This is the hollow output of a welding robot's wrist: it turns the torch, and a 20 mm cable runs through it. Counting back from its front face, a crossed roller bearing of 50 mm bore sits from 13 to 21 mm, a gear of 50 mm bore from 21 to 46 mm with a 4 x 4 x 10 key centred at 37.5 mm, an M48 x 1 ring nut from 46 to 52 mm, and a lip seal for a 45 mm shaft from 54 to 58 mm; a fixed ring of 62 mm bore surrounds it from 8 to 13 mm, and there is room back to 62 mm. The torch mount has a 41.95 mm pilot and is held by six M4 screws on a 56 mm circle, with a 4 mm dowel on the same circle. Loads are 8.8 N m of tilting and 9 N m of twist at peak, for 1,000 wrists a year.

Everything slides on from the back, so the diameters fall step by step: 55 mm in front of the bearing, 50 for bearing and gear, 48 for the nut's thread, 45 for the seal. The nut clamps gear and bearing ring against the 55 mm shoulder.

A 42 mm bore runs right through. It leaves the cable 11 mm a side and takes the torch mount's pilot. The walls become thin, 1.5 mm under the seal and under the keyseat, so the part is turned from heat-treated 42CrMo4; bearing and seal seats are ground, the taper at the back end is polished, and the rest is blackened.

The back end enters the seal first. With only a 0.3 mm chamfer it would be 44.4 mm across and could catch the seal's lip, which is about 1 mm smaller than the shaft when free, so some 44 mm. This end therefore has a polished taper from 45 to 43.4 mm over its last 2 mm, about 22 degrees a side. It starts 0.3 mm a side inside the free lip and reaches full size where the seal begins. Between taper and the bore's chamfer, the end face is still 0.4 mm wide.

The key sees 9 / 0.025 = 360 N, about 40 MPa on its straight flank.

The front rim is 64 mm across and 7 mm thick, just enough round the 56 mm circle. It stands 1 mm ahead of the fixed ring. The M4 holes are drilled 11 mm deep, so they run out behind the rim and groove the 55 mm collar up to 1.5 mm deep. They are drilled and tapped before the collar is turned down, or the drill would wander where it breaks out.

The part in FreeCAD (millimetres):

```python
"""Tool flange. Its axis is z, and its front face looks up at z = 185; what lies t behind that face is at z = 185 - t."""

import math
import FreeCAD as App
import Part
from FreeCAD import Vector

PITCH = {3: 0.5, 4: 0.7, 5: 0.8, 6: 1, 8: 1.25, 10: 1.5}
SLIP = 0.02
TIGHT = 0.02
POINT = 0.3
EDGE = 0.3


def polar(radius, angle):
    return radius * math.cos(math.radians(angle)), radius * math.sin(math.radians(angle))


def circle_of(diameter, count, start=0):
    return [polar(diameter / 2, start + 360 * k / count) for k in range(count)]


FLANGE_X = 185
NOSE_X = 124
NOSE_END = 172
GEAR_X = 139
TWIST_GEAR_BORE = 50
KEY, KEY_X = (4, 10, 2.5), 147.5  # DIN 6885
WRIST_BORE, NUT_X = 42, 133
SEAL_TAPER = (43.4, 2)  # leads the back end into the lip seal: diameter at the end, and length; polished
# turned steps: diameter, start, end
TOOL_FLANGE_OUTSIDE = [(45, NOSE_X + 1, NUT_X - 1), (48, NUT_X - 1, GEAR_X + 2), (50 - SLIP / 2, GEAR_X + 2, NOSE_END), (55, NOSE_END, FLANGE_X - 7), (64, FLANGE_X - 7, FLANGE_X)]
TOOL_FLANGE_INSIDE = [(WRIST_BORE, NOSE_X + 1, FLANGE_X)]
MOUNT_DOWEL = ((0, 28), 4, 8)  # spot, diameter, length
FLANGE_HOLES = (circle_of(56, 6), 4, 12, 5)  # spots, m, length, grip; tapped for a tool plate from 5 thick


def spun(points, spot=(0, 0)):
    """Revolves the section (diameter, level) about the vertical through the spot."""
    corners = [Vector(d / 2, 0, z) for d, z in points]
    section = Part.Face(Part.makePolygon(corners + corners[:1]))
    lump = section.revolve(Vector(0, 0, 0), Vector(0, 0, 1), 360)
    return lump.translated(Vector(spot[0], spot[1], 0))


def profile(steps, edge, inside=False):
    """The corners (diameter, level) of turned steps, each outer corner chamfered."""
    way, points = -1 if inside else 1, []
    for k, (d, start, end) in enumerate(steps):
        drops = [way * (d - steps[n][0]) / 2 if 0 <= n < len(steps) else 2 * edge for n in (k - 1, k + 1)]
        first, last = (min(edge, max(drop, 0) * 0.6) for drop in drops)
        points += [(d - way * 2 * first, start)] * (first > 0) + [(d, start + first), (d, end - last)] + [(d - way * 2 * last, end)] * (last > 0)
    return points


def tap_drill(m):
    return math.ceil(10 * (m - PITCH[m])) / 10


def thread_depths(m, length, grip):
    """How deep a blind hole is tapped and drilled."""
    thread = math.ceil(length - grip + 1.5 * PITCH[m])
    return thread, thread + math.ceil(2 * PITCH[m])


def tapped(screws, level):
    spots, m, length, grip = screws
    core, (thread, drilled) = tap_drill(m), thread_depths(m, length, grip)
    section = [(0, 0), (m, 0), (m, thread), (core, thread), (core, drilled), (0, drilled + POINT * core)]
    return [spun([(d, level - z) for d, z in section], spot) for spot in spots]


def dowel_hole(dowel, level):
    spot, d, length = dowel
    size, depth = d - TIGHT, length / 2 + 1
    return spun([(0, level), (size, level), (size, level - depth), (0, level - depth - POINT * size)], spot)


def keyseat(key, shaft, level):
    width, length, depth = key
    x, r, half = shaft / 2 - depth, width / 2, (length - width) / 2
    low_left, low_right = Vector(x, -r, level - half), Vector(x, r, level - half)
    high_left, high_right = Vector(x, -r, level + half), Vector(x, r, level + half)
    outline = Part.Wire([
        Part.Arc(low_left, Vector(x, 0, level - length / 2), low_right).toShape(),
        Part.LineSegment(low_right, high_right).toShape(),
        Part.Arc(high_right, Vector(x, 0, level + length / 2), high_left).toShape(),
        Part.LineSegment(high_left, low_left).toShape(),
    ])
    return Part.Face(outline).extrude(Vector(depth + 1, 0, 0))


(shaft, back, _), (tip, run) = TOOL_FLANGE_OUTSIDE[0], SEAL_TAPER
# the seal taper takes the place of the chamfer at the back end
outside = [(tip, back), (shaft, back + run)] + profile(TOOL_FLANGE_OUTSIDE, EDGE)[2:]
inside = profile(TOOL_FLANGE_INSIDE, EDGE, True)
flange = spun(outside + inside[::-1])
flange = flange.cut(keyseat(KEY, TWIST_GEAR_BORE, KEY_X))
for hole in tapped(FLANGE_HOLES, FLANGE_X):
    flange = flange.cut(hole)
flange = flange.cut(dowel_hole(MOUNT_DOWEL, FLANGE_X))

result = flange.removeSplitter()
Part.show(result)
```
